Under the hollow base of a robot arm, a slack turn of fourteen cables and an air hose, 100 mm in radius, has to rest on something that also keeps it off the pedestal below. The opening is round, 280 mm across. Three bosses with M4 threads stand on a 262 mm circle, at 30°, 150° and 270°, and their faces lie 8 mm above the pedestal's top. The lines shift a little as the arm swivels. The cover is fitted from below before the base goes on its pedestal, and nothing may stand lower than the base's underside. 300 are needed a year.

All that this cover bears is the weight of the cables, but it has only 8 mm of height, screw heads included. Sheet steel 1.52 mm thick with 4 mm heads takes 5.5 mm and leaves 2.5 mm to the pedestal.

A plain disc of 278 mm fills the opening with 1 mm to spare all round, so no line can slip past its edge. It is laser-cut from DC01 with three holes and needs no bend: the bosses already set its level. The holes are 4.8 mm for M4 screws, which takes up the scatter of the tapped holes; these are machined, so they don't follow the cast bosses. Zinc plating guards it against the damp that gets into a base.

The part in build123d (millimetres):

```python
"""Base cover; z = 0 is its underside, 6.48 mm above the pedestal's top."""

import math
from typing import NamedTuple
from build123d import *

AZ = Plane.XY


def polar(radius, angle):
    return radius * math.cos(math.radians(angle)), radius * math.sin(math.radians(angle))


def ring(d, count, first=0, about=(0, 0)):
    """Places on a bolt circle."""
    return [(about[0] + u, about[1] + v) for u, v in (polar(d / 2, first + k * 360 / count) for k in range(count))]


def discs(places, radius):
    return [(u, v, radius) for u, v in places]


class Holes(NamedTuple):
    """A pattern of holes along a way, from the level of their mouth to that of their end."""
    way: Plane
    at: list
    mouth: float
    end: float
    d: float
    kind: str = "drill"  # drill, ream, tap: through; blind ream, blind tap; bore: flat floor; seat: an H7 bore with a lead-in; groove: a ring of that outer size; slot: from one place to the other
    pitch: float = 0  # of a fine thread
    ramp: float = 0  # length of a seat's 30 degree lead-in for an O-ring


PITCH = {3: 0.5, 4: 0.7, 5: 0.8, 6: 1.0, 8: 1.25, 10: 1.5, 16: 2.0}  # ISO metric coarse
CLEAR = {3: 3.4, 4: 4.5, 5: 5.5, 6: 6.6, 8: 9, 10: 11, 16: 18}  # ISO 273 medium, save M16, for which that gives 17.5
LEAD_IN, RUN_OUT, REAM_STOCK, DRILL_POINT = 0.5, 3, 0.1, math.tan(math.radians(20))
RING_GROOVE = 2.4
BASE_COVER_D = 278
BASE_COVER_THICK = 1.52
BASE_COVER_BOLTS = ring(262, 3, 30)


def level(way, height):
    return way.offset(height)


def spot(way, place, height):
    return way.from_local_coords((*place, height))


def tangents(circles):
    """For each side of the hull round anticlockwise circles (u, v, r): the angle of its outward normal."""
    return [math.atan2(b[1] - a[1], b[0] - a[0]) - math.acos((a[2] - b[2]) / math.dist(a[:2], b[:2])) for a, b in zip(circles, circles[1:] + circles[:1])]


def hull(circles, grow=0.0):
    """The face that a taut band round the circles encloses."""
    if len(circles) == 1:
        return Face(Wire.make_circle(circles[0][2] + grow, Plane((*circles[0][:2], 0))))
    on = lambda c, a: (c[0] + (c[2] + grow) * math.cos(a), c[1] + (c[2] + grow) * math.sin(a))
    sides, edges = tangents(circles), []
    for k, c in enumerate(circles):
        come, go = sides[k - 1], sides[k]
        edges.append(Edge.make_three_point_arc(on(c, come), on(c, come + (go - come) % math.tau / 2), on(c, go)))
        edges.append(Edge.make_line(on(c, go), on(circles[(k + 1) % len(circles)], go)))
    return Face(Wire(edges))


def prism(way, circles, start, end, draft=0.0, edge=0.0):
    """The hull of the circles from one level to another; with draft it narrows toward the end, where edge rounds it."""
    foot, along = level(way, start) * hull(circles), way.z_dir * (end - start)
    foot = foot if foot.normal_at().dot(along) > 0 else -foot
    solid = Solid.extrude_taper(foot, along, draft) if draft else Solid.extrude(foot, along)
    return solid.fillet(edge, solid.faces().sort_by(Axis((0, 0, 0), along))[-1].edges()) if edge else solid


def pad(way, circles, start, end, draft=0.0, edge=0.0, mode=Mode.ADD):
    return add(prism(way, circles, start, end, draft, edge), mode=mode)


def spun(profile, way=AZ, at=(0, 0)):
    """The solid of a profile (radius, level) turned about a way; a third number rounds that corner."""
    points = [spot(way, (at[0] + p[0], at[1]), p[1]) for p in profile]
    outline = Face(Wire.make_polygon(points))
    for point, p in zip(points, profile):
        if len(p) > 2:
            outline = outline.fillet_2d(p[2], [min(outline.vertices(), key=lambda v: (Vector(v) - point).length)])
    return Solid.revolve(outline, 360, Axis(spot(way, at, 0), way.z_dir))


def turned(profile, way=AZ, at=(0, 0), mode=Mode.ADD):
    return add(spun(profile, way, at), mode=mode)


def tube(inner, outer, start, end, edge=0.0):
    """The profile of a ring or rod, with its outer edges broken."""
    step = math.copysign(edge, end - start)
    rim = [(outer / 2 - edge, start), (outer / 2, start + step), (outer / 2, end - step), (outer / 2 - edge, end)] if edge else [(outer / 2, start), (outer / 2, end)]
    return [(inner / 2, start), *rim, (inner / 2, end)]


def lead_in(h):
    """Width and length of the chamfer at a seat's mouth."""
    return (h.ramp * math.tan(math.radians(30)), h.ramp) if h.ramp else (LEAD_IN, LEAD_IN)


def hole_profile(h):
    """Radius and depth along one hole of a pattern."""
    r, depth = h.d / 2, abs(h.end - h.mouth)
    if h.kind == "seat":
        wide, long = lead_in(h)
        return [(r + wide, -1), (r + wide, 0), (r, long), (r, depth), (0, depth)]
    if h.kind.startswith("blind"):
        core, deeper = ((h.d - PITCH[h.d]) / 2, depth + RUN_OUT * PITCH[h.d]) if h.kind == "blind tap" else (r - REAM_STOCK, depth + 1)
        return [(r, -1), (r, depth), (core, depth), (core, deeper), (0, deeper + core * DRILL_POINT)]
    return [(r, -1), (r, depth), (0, depth)]


def holes(*patterns):
    """Cuts patterns of holes."""
    for h in patterns:
        if h.kind == "slot":
            pad(h.way, discs(h.at, h.d / 2), h.mouth, h.end, mode=Mode.SUBTRACT)
        elif h.kind == "groove":
            turned(tube(h.d - 2 * RING_GROOVE, h.d, h.mouth, h.end), h.way, h.at[0], Mode.SUBTRACT)
        else:
            into, profile = math.copysign(1, h.end - h.mouth), hole_profile(h)
            profile = [(0, 0)] + [(r, max(z, 0)) for r, z in (profile[1:] if h.kind == "seat" else profile)]
            add([spun([(r, h.mouth + into * z) for r, z in profile], h.way, place) for place in h.at], mode=Mode.SUBTRACT)


def flat(circles, thick, *patterns):
    """A flat blank: the hull of the circles, with its holes."""
    with BuildPart() as blank:
        pad(AZ, circles, 0, thick)
        holes(*patterns)
    return blank.part


result = flat([(0, 0, BASE_COVER_D / 2)], BASE_COVER_THICK, Holes(AZ, BASE_COVER_BOLTS, 0, BASE_COVER_THICK, CLEAR[4] + 0.3))
```
